The upper limb of a robot leg, 120 a year, each usable on either side of the body. Low mass counts; the robot is carried by hand.

From the hip pin, x toward the knee pin, y up:
- Hip: 10 mm pin, in a fork with a 14.6 mm gap whose floor is 28 mm from the pin. Two flanged bushes, 12 mm outside, flange 18 x 1.
- Knee: 10 mm pin at x = 200, gripping 28 mm. The shin between is 14.4 mm thick with a 26 mm end radius.
- Lift cylinder: its fork, gap 14.3 mm, holds a 6 mm pin at (158.5, 45). The bush is 8 x 10 mm. Push 314 N.
- A 6 x 10 mm magnet at 22 mm radius, 199° round the hip.
- A 5 mm probe facing the knee, its thin lead leaving below.

The knee pin carries 210 N. A sideways push at the foot bends the limb flatwise with 10 N m.

A tongue at the hip and a fork at the knee suggest a flat bar with a thicker end. I mill it from 6061, from both sides and then on end for the fork. Apart from the magnet's groove, which opens on one face, it's symmetrical about its middle plane. Left and right legs are the same leg turned round, so it fits both.

The bar is 14 mm thick and 54 mm wide, gently bowed, with a lug for the lift pin. A 28.5 mm window saves about 140 g and gives the probe's lead a sheltered way to a 5.5 mm hole below. The two rails left are 12.75 mm wide each. Flatwise, 10 N m on them gives 12 MPa.

The knee block is 28 mm wide with a 14.6 mm gap, whose floor is 27 mm behind the pin for the shin's 26 mm radius; from the end the cut is 54 mm deep. Between gap and window stays a 4 mm web, which seats the probe. It is the weakest place: 10 N m puts 470 N on each cheek and about 25 MPa in the web, far below yield. The bush flanges are sunk 0.8 mm, which leaves 14.4 mm over them.

The part in CadQuery (millimetres):

```python
"""Thigh. Origin at the hip pin, x toward the knee."""

import math
import cadquery as cq

LEAD = 0.4  # lead-in of bores and shaft ends
CORNER = 3.2  # inside corners of milled pockets
TONGUE_T, FORK_GAP, JOINT_W = 14, 14.6, 28  # hip and knee: tongue, the gap that takes it, width over the cheeks
THIGH_L, THIGH_W, THIGH_BOW = 200, 54, 12.3
THIGH_SLOT_W, THIGH_SLOT_X = 28.5, (50, 160)
KNEE_BLOCK_L, KNEE_BLOCK_TILT, KNEE_ROOT = 31, 11, 27
THIGH_PIN = (158.5, 45)
THIGH_LUG = [(141, 37.4), (141, 47), (165.5, 60)]
THIGH_LUG_R = (3.2, 4, 6)
CHEEK_EDGE = 1.5
THIGH_WIRE_X, THIGH_WIRE_D = 52, 5.5  # passes the knee probe's plug, 4.9 over its corners
BUSH_OD = 12
BUSH_FLANGE = 18
BUSH_SUNK = 0.8
FORK_BUSH = (6, 8, 10)
LARGE_PIN_D = 10
PROBE_D = 5
GLUE = 0.1
MAGNET_D, MAGNET_L = 6, 10
HIP_MAGNET = (22, 199)  # radius and angle
Z = cq.Vector(0, 0, 1)


def polar(r, angle):
    return cq.Vector(r * math.cos(math.radians(angle)), r * math.sin(math.radians(angle)), 0)


def magnet_groove(seat, length, depth):
    """A round-bottomed groove for a rod magnet, which lies along the seat's x; z points out of it."""
    r, half = (MAGNET_D + GLUE) / 2, (length + GLUE) / 2
    d = r * math.sqrt(0.5)
    bottom = (
        cq.Workplane(seat)
        .moveTo(-half - r, 0)
        .threePointArc((-half - d, d), (-half, r))
        .lineTo(half, r)
        .threePointArc((half + d, d), (half + r, 0))
        .close()
        .revolve(180, (0, 0, 0), (-1, 0, 0))
    )
    return cq.Workplane(seat).slot2D(2 * (half + r), 2 * r).extrude(depth).union(bottom)


BUSH_RECESS_D = BUSH_FLANGE + 0.5
KNEE_WAY = polar(1, -KNEE_BLOCK_TILT)
KNEE_BLOCK = cq.Plane(origin=(THIGH_L, 0, 0), xDir=KNEE_WAY, normal=Z)
KNEE_PROBE = KNEE_BLOCK.toWorldCoords((-KNEE_BLOCK_L, 0))  # its flange sits on the end of the window


def bush_seats():
    """A bore for two flanged bushes in a tongue."""
    floor = TONGUE_T / 2 - BUSH_SUNK
    return (
        cq.Workplane("XZ")
        .polyline([
            (0, 0),
            (BUSH_OD / 2, 0),
            (BUSH_OD / 2, floor - LEAD),
            (BUSH_OD / 2 + LEAD, floor),
            (BUSH_RECESS_D / 2, floor),
            (BUSH_RECESS_D / 2, TONGUE_T / 2),
            (0, TONGUE_T / 2),
        ])
        .close()
        .revolve(360, (0, 0, 0), (0, 1, 0))
        .mirror("XY", union=True)
    )


def thigh_bow(x, out=0):
    """A point on the thigh's curved centre line, or at a distance outside it."""
    r = ((THIGH_L / 2) ** 2 + THIGH_BOW**2) / (2 * THIGH_BOW)
    k = (r + out) / r
    return (
        THIGH_L / 2 + k * (x - THIGH_L / 2),
        THIGH_BOW - r + k * math.sqrt(r * r - (x - THIGH_L / 2) ** 2),
    )


def knee_block():
    half = THIGH_W / 2
    return (
        cq.Workplane(KNEE_BLOCK)
        .moveTo(-KNEE_BLOCK_L, half)
        .lineTo(0, half)
        .threePointArc((half, 0), (0, -half))
        .lineTo(-KNEE_BLOCK_L, -half)
        .close()
        .extrude(JOINT_W / 2, both=True)
    )


def thigh_window():
    start, end = THIGH_SLOT_X
    w = THIGH_SLOT_W / 2
    return (
        cq.Workplane("XY")
        .moveTo(*thigh_bow(start, w))
        .threePointArc(thigh_bow(THIGH_L / 2, w), thigh_bow(end, w))
        .tangentArcPoint(thigh_bow(end, -w), relative=False)
        .threePointArc(thigh_bow(THIGH_L / 2, -w), thigh_bow(start, -w))
        .tangentArcPoint(thigh_bow(start, w), relative=False)
        .close()
        .extrude(TONGUE_T / 2, both=True)
        .cut(knee_block())
        .edges("|Z")
        .edges(cq.selectors.DirectionMinMaxSelector(KNEE_WAY, True))
        .fillet(CORNER)
    )


def thigh_plate():
    half = THIGH_W / 2
    top, low = (KNEE_BLOCK.toWorldCoords((-KNEE_BLOCK_L, across)) for across in (half, -half))
    rise = math.degrees(2 * math.atan(2 * THIGH_BOW / THIGH_L))  # of the bow at the hip
    hip_top, hip_low = polar(half, rise + 90), polar(half, rise - 90)
    underside = cq.Edge.makeTangentArc(hip_low, polar(1, rise), low)
    plate = (
        cq.Workplane("XY")
        .moveTo(hip_low.x, hip_low.y)
        .threePointArc((-half, 0), hip_top)
        .tangentArcPoint(THIGH_LUG[0], relative=False)
        .polyline([*THIGH_LUG[1:], top, top + KNEE_WAY * CORNER, low], includeCurrent=True)
        .threePointArc(underside.positionAt(0.5), hip_low)
        .close()
        .extrude(TONGUE_T / 2, both=True)
    )
    for (x, y), radius in zip([*THIGH_LUG, (top.x, top.y)], [*THIGH_LUG_R, CORNER]):
        plate = plate.edges("|Z").edges(cq.selectors.NearestToPointSelector((x, y, 0))).fillet(radius)
    return plate.cut(thigh_window())


fork_gap = (
    cq.Workplane(KNEE_BLOCK)
    .moveTo(-KNEE_ROOT, 0)
    .box(2 * THIGH_W, 2 * THIGH_W, FORK_GAP, centered=(False, True, True))
)
hip_seat = cq.Plane(origin=polar(*HIP_MAGNET), xDir=polar(1, HIP_MAGNET[1] + 90), normal=Z)
probe_hole = (
    cq.Workplane(cq.Plane(origin=KNEE_PROBE, xDir=Z, normal=KNEE_WAY))
    .circle((PROBE_D + GLUE) / 2)
    .extrude(KNEE_BLOCK_L - KNEE_ROOT)
)
wire_hole = cq.Workplane("XZ", origin=(THIGH_WIRE_X, 0, 0)).circle(THIGH_WIRE_D / 2).extrude(THIGH_W / 2)

thigh = (
    knee_block()
    .edges(cq.selectors.ParallelDirSelector(KNEE_WAY) + cq.selectors.TypeSelector("CIRCLE"))
    .fillet(CHEEK_EDGE)
    .union(thigh_plate())
    .cut(fork_gap)
    .cut(bush_seats())
    .copyWorkplane(cq.Workplane("XY", origin=(0, 0, JOINT_W / 2)))
    .pushPoints([(THIGH_L, 0)])
    .hole(LARGE_PIN_D)
    .pushPoints([THIGH_PIN])
    .hole(FORK_BUSH[1])
    .cut(magnet_groove(hip_seat, MAGNET_L, TONGUE_T / 2))
    .cut(probe_hole)
    .cut(wire_hole)
)

result = thigh
```
